A machine stand has four legs, 50 mm square, joined into a frame near the top and again at shelf height. This part joins a front leg to a rear leg.

- The facing sides of the two legs are 380 mm apart and 50 mm wide, flat but for the legs' corners, which are rounded to 3 mm.
- A steel sheet is welded along the part's upper side, flush with the legs' outer faces.
- Vertical load: up to 450 N at mid-length.
- A sideways push of 250 N at table height, 700 mm above the floor, is shared by two such side frames. The feet give no stiffness, so the joints must keep the frame square.
- The welded stand is powder coated and stoved.
- Needed: 160 a year.

The rail has to resist bending and offer a full face to each leg, so a square tube suits it. I take 50 × 50 × 2 mm in S235, which matches the legs' width and welds all round; along the legs' rounded corners the weld fills the groove.

Its section modulus is about 5,740 mm³. The 450 N load gives 450 × 380/4 = 42.8 N m, or 7 MPa. The push puts 125 × 0.7/2 = 44 N m on each end if this rail alone resists, about 8 MPa. Strength is not the limit; 2 mm is kept for easy welding.

The tube is sawn square to 380 mm. Welding closes both ends, and trapped gas would then blow through the weld or the coating. A 4 mm vent in the underside, at mid-length, lets it out where it is not seen.

CAD program (OpenSCAD, mm):

```openscad
// Side rail.

$fn = 96;

TUBE = 50;
STAND_D = 480;
TUBE_WALL = 2;
TUBE_R = 3;
VENT_D = 4;
SIDE_RAIL_L = STAND_D - 2 * TUBE;

eps = 0.01;

module rounded_square(size, r) {
    offset(r = r)
        square(size - 2 * r, center = true);
}

module tube(length) {
    linear_extrude(length)
        difference() {
            rounded_square(TUBE, TUBE_R);
            rounded_square(TUBE - 2 * TUBE_WALL, TUBE_R - TUBE_WALL);
        }
}

module stand_rail(length) {
    difference() {
        translate([-length / 2, 0, 0])
            rotate([90, 0, 90])
                tube(length);
        translate([0, 0, -TUBE / 2 - eps])
            cylinder(d = VENT_D, h = TUBE_WALL + 2 * eps);
    }
}

stand_rail(SIDE_RAIL_L);
```
